This is the fixed housing and outer track of a robot joint's output bearing. Heights are from its rear face, angles from the loading plug.
- Rollers: thirty, 6 x 5.8 mm, alternately crossed at 45 degrees, on a 70 mm circle 6.5 mm up. The worst one presses with 1.0 kN.
- Turning ring inside: 69 mm across; its seal land ends 17.5 mm up. Lip seal: 78 mm outside, 5 mm wide.
- Loading plug, radial at roller height: body 8.98 mm, head 10.8 mm with its underside 44 mm from the axis. Its 3 x 14 mm pin stands parallel to the axis at 42 mm, 1.9 mm aside, and enters from the rear.
- Gear rim on the rear face: 90 mm across, 3 mm thick. On an 84 mm circle come 12 through bolts M3 from 15 degrees, four M3 x 8 screws from 30 degrees, and two 3 x 6 mm dowels at 90 and 270 degrees, 1.6 mm proud. O-ring: 74 x 1.5 mm.
- 5,000 a year.

One ring has to be both housing and roller track, so the whole part is bearing steel 100Cr6. It is turned from a forged ring, drilled and tapped soft, hardened through to 60 HRC and ground.

The track is a 90 degree V with a 1 mm wide groove at its root, where the grinding wheel runs out. The 71 mm bore clears the turning ring by 1 mm all round. At 17.5 mm high, the front face ends level with the seal land, so the 5 mm seal sits flush.

The 9 mm loading hole passes a crossed roller, and an 11 mm seat, 1 mm deep, stops the plug's head. A 2 mm hole from the front lets a drift push the pin out. The bolt holes pass 0.95 mm outside the track's root groove. The O-ring groove is 1.15 mm deep, which squeezes the cord by 0.35 mm.

The part in FreeCAD (millimetres):

```python
"""Outer ring. Housing and outer track in one; the rear face is at z = 0 and the loading hole on +x."""

import math
import FreeCAD as App
import Part
from FreeCAD import Vector

SCREW_D = 3
SCREW_PITCH = 0.5
SCREWS = 4  # hold the gear rim
BOLT_HOLE = 3.5
THREAD_DEPTH, CORE_DEPTH = 6.5, 8
DRILL_POINT = 140
EDGE = 0.4  # chamfer of outer edges and lead-ins
MOUTH = 0.2  # chamfer of holes and fine edges
LEAD_IN = 0.3  # chamfer of the pin holes and of the step in the loading hole
OUTSIDE_D = 90
OUTER_CIRCLE, OUTER_BOLTS = 84, 12  # size 20 flange: 12 x M3 on 84
DOWELS, DOWEL_L, DOWEL_PROUD = 2, 6, 1.6
RING_H, RING_GAP = 17.5, 1
TRACK_D, TRACK_Z = 70, 6.5  # above the outer ring's rear face
ROLLER_D = 6
RELIEF_W, RELIEF_REACH = 1, 4.3  # groove in the root of each V
OUTER_BORE = TRACK_D + RING_GAP
PLUG_D = 9
PLUG_SEAT_D = 11
PLUG_SEAT_DEPTH = 1
PLUG_OFFSET = 1.9  # the pin lies to one side of the plug's axis and the plug's own puller thread to the other, so the plug fits one way round only
PIN_D = 3
PIN_HOLE_DEPTH, PIN_DRILL_D, PIN_DRILL_PAST, DRIFT_D = 14.5, 2.8, 0.8, 2
BIG_RING_BORE = 74
BIG_GROOVE_W = 2
BIG_GROOVE_DEPTH = 1.15
SEAL_D, SEAL_W = 78, 5
LIP_ROOM_D, LIP_ROOM_H = 75, 0.5
OUTER_BOLT_AT = 180 / OUTER_BOLTS  # from the plug
REAR_SCREW_AT = 2 * OUTER_BOLT_AT  # from the plug
DOWEL_AT = 6 * OUTER_BOLT_AT  # from the plug


def turned(points):
    """A solid of revolution about the z axis, from the (radius, z) points of its section."""
    outline = [Vector(r, 0, z) for r, z in points]
    face = Part.Face(Part.makePolygon(outline + outline[:1]))
    return face.revolve(Vector(0, 0, 0), Vector(0, 0, 1), 360)


def on_circle(shape, radius, count, start):
    """Copies of a shape, evenly spaced on a circle about the z axis."""
    moved = shape.translated(Vector(radius, 0, 0))
    return [moved.rotated(Vector(0, 0, 0), Vector(0, 0, 1), start + i * 360 / count) for i in range(count)]


def track_section(z):
    """The square that the rollers sweep, with the relief at the root of both Vs."""
    tip, w = ROLLER_D / math.sqrt(2), RELIEF_W / 2
    points = [(0, -tip), (tip - w, -w), (RELIEF_REACH, -w), (RELIEF_REACH, w), (tip - w, w),
              (0, tip), (w - tip, w), (-RELIEF_REACH, w), (-RELIEF_REACH, -w), (w - tip, -w)]
    return [(TRACK_D / 2 + x, z + y) for x, y in points]


def blind_hole(d, depth, core_d, core_depth, mouth=MOUTH, point_angle=DRILL_POINT):
    """A tapped or fitted hole that enters at z = 0 and runs toward +z, with its chamfer and the drill's point."""
    point = core_d / 2 * math.tan(math.radians(90 - point_angle / 2))
    return turned([(0, 0), (d / 2 + mouth, 0), (d / 2, mouth), (d / 2, depth), (core_d / 2, depth),
                   (core_d / 2, core_depth), (0, core_depth + point)])


def tapped_hole(depth=THREAD_DEPTH, core_depth=CORE_DEPTH):
    return blind_hole(SCREW_D, depth, SCREW_D - SCREW_PITCH, core_depth)


def pin_hole(depth):
    return blind_hole(PIN_D, depth, PIN_DRILL_D, depth + PIN_DRILL_PAST, LEAD_IN)


seal_floor, seat = RING_H - SEAL_W, OUTSIDE_D / 2 - PLUG_SEAT_DEPTH
ring = turned([
    (OUTER_BORE / 2 + MOUTH, 0),
    (BIG_RING_BORE / 2, 0),
    (BIG_RING_BORE / 2, BIG_GROOVE_DEPTH),
    (BIG_RING_BORE / 2 + BIG_GROOVE_W, BIG_GROOVE_DEPTH),
    (BIG_RING_BORE / 2 + BIG_GROOVE_W, 0),
    (OUTSIDE_D / 2 - EDGE, 0),
    (OUTSIDE_D / 2, EDGE),
    (OUTSIDE_D / 2, RING_H - EDGE),
    (OUTSIDE_D / 2 - EDGE, RING_H),
    (SEAL_D / 2 + EDGE, RING_H),
    (SEAL_D / 2, RING_H - EDGE),
    (SEAL_D / 2, seal_floor),
    (LIP_ROOM_D / 2, seal_floor),
    (LIP_ROOM_D / 2, seal_floor - LIP_ROOM_H),
    (OUTER_BORE / 2, seal_floor - LIP_ROOM_H),
    (OUTER_BORE / 2, MOUTH),
])
ring = ring.cut(turned(track_section(TRACK_Z)))

bolt_hole = turned([(0, -1), (BOLT_HOLE / 2, -1), (BOLT_HOLE / 2, RING_H - MOUTH),
                    (BOLT_HOLE / 2 + MOUTH, RING_H), (0, RING_H)])
holes = on_circle(bolt_hole, OUTER_CIRCLE / 2, OUTER_BOLTS, OUTER_BOLT_AT)
holes += on_circle(tapped_hole(), OUTER_CIRCLE / 2, SCREWS, REAR_SCREW_AT)
holes += on_circle(pin_hole(DOWEL_L - DOWEL_PROUD), OUTER_CIRCLE / 2, DOWELS, DOWEL_AT)
ring = ring.cut(holes)

# Loading hole for the rollers, with a seat for its plug's head
outline = [Vector(x, y, TRACK_Z) for x, y in [
    (TRACK_D / 2, 0), (OUTSIDE_D / 2, 0), (OUTSIDE_D / 2, PLUG_SEAT_D / 2), (seat, PLUG_SEAT_D / 2),
    (seat, PLUG_D / 2 + LEAD_IN), (seat - LEAD_IN, PLUG_D / 2), (TRACK_D / 2, PLUG_D / 2)]]
loading_hole = Part.Face(Part.makePolygon(outline + outline[:1])).revolve(Vector(0, 0, TRACK_Z), Vector(1, 0, 0), 360)
ring = ring.cut(loading_hole)

# The plug's pin goes in from the rear; a drift drives it out from the front
ring = ring.cut(pin_hole(PIN_HOLE_DEPTH).translated(Vector(OUTER_CIRCLE / 2, PLUG_OFFSET, 0)))
ring = ring.cut(Part.makeCylinder(DRIFT_D / 2, RING_H + 2, Vector(OUTER_CIRCLE / 2, PLUG_OFFSET, -1)))

result = ring
Part.show(result)
```
